Four nested compression springs balance a robot's arm. This part gathers their force and hands it to a pull rod.

- Springs, outside/inside diameter in mm: 298/260, 254/216, 210/172, 166/134. Fully compressed they push with 7.3, 8.7, 10.6 and 8.1 kN, 35 kN in all.
- At their far ends the seats step 5 mm further forward from each spring to the next one inside. All four are to have equal lengths.
- The rod is 60 mm thick and passes through the middle. Its 72 mm head, with two flats 65 apart, bears on the back, 22 mm behind the outer spring's seat.
- The barrel around it has a 320 mm cast bore, not machined.
- It travels 250 mm. The springs must not rub on each other.

We need 400 a year.

Everything about this piece is round, so it is turned from a sawn disc of 42CrMo4 in two chuckings and oiled.

The front is a stair. Each spring sits 5 mm further forward than the one round it, to match the far seats, and the riser inside it centres it with 1 mm of play. The innermost is centred by the 132 mm hub, with the same. Neighbours are only 3 mm apart, so two that shift opposite ways still keep 1 mm between them. That is why the risers are 258, 214 and 170 mm: with 1.5 mm of play two springs would use up all of the gap, and with 2 mm at the hub the inner pair would need 0.5 mm more than all.

This keeps the coils apart at the piston only. The far seats must hold them as closely, or they can still rub there: steps of 300, 256, 212 and 168 mm round the springs, for the same 1 mm of play, are asked of the barrel's designer.

The outside is 296 mm, which leaves 12 mm to the rough bore, so the piston never touches it; the rod does the guiding. Bending grows toward the middle, so the back is a cone: 10 mm thick at the rim, 44 mm at the hub. The rod's head bears on about 900 mm² of the back face, and 35 kN gives roughly 39 MPa there.

The part in build123d (millimetres):

```python
"""Piston."""

import math
from build123d import *

def chamfered(points):
    """A lathe profile in which (radius, height, size) stands for a chamfered corner."""
    profile = []
    for k, point in enumerate(points):
        if len(point) == 2:
            profile.append(point)
            continue
        for other in (points[k - 1], points[(k + 1) % len(points)]):
            share = point[2] / math.dist(point[:2], other[:2])
            profile.append(tuple(round(a + (b - a) * share, 3) for a, b in zip(point[:2], other[:2])))
    return profile


SPRINGS = {"Outer": (298, 19, 6, 940, "right"), "Second": (254, 19, 6.25, 750, "left"), "Third": (210, 19, 6.75, 590, "right"), "Inner": (166, 16, 8.5, 560, "left")}
SPRING_STEP = 5
SPRING_SEATS = {name: k * SPRING_STEP for k, name in enumerate(SPRINGS)}
SPRING_STAIR = [(SPRINGS[name][0] / 2 + 2, seat - rise) for name, seat in SPRING_SEATS.items() if seat for rise in (SPRING_STEP, 0)]  # each riser, like the hub, has 1 mm of play in its spring
ROD_D = 60
PISTON = chamfered([(ROD_D / 2, -22, 1), (70, -22), (148, -10), (148, 0, 1), *SPRING_STAIR, (66, SPRING_SEATS["Inner"]), (66, 22, 2), (ROD_D / 2, 22, 1)])
CUT = Mode.SUBTRACT


def outline(points):
    """A sketch through (x, y) or (x, y, corner radius)."""
    with BuildSketch() as sketch:
        with BuildLine():
            Polyline(*(p[:2] for p in points), close=True)
        make_face()
        for x, y, radius in (p for p in points if len(p) == 3):
            fillet(sketch.vertices().sort_by_distance((x, y, 0))[0], radius)
    return sketch.sketch


def turned(profile, plane=Plane.XY, mode=Mode.ADD):
    """Revolves (radius, height) or (radius, height, corner radius) about the plane's normal."""
    return revolve(plane * (Plane.XZ * outline(profile).face()), Axis(plane.origin, plane.z_dir), mode=mode)


def remove(tools):
    add(tools, mode=CUT)


profile = PISTON
holes = ()

with BuildPart() as piece:
    turned(profile)
    if holes:
        remove(holes)

result = piece.part
```
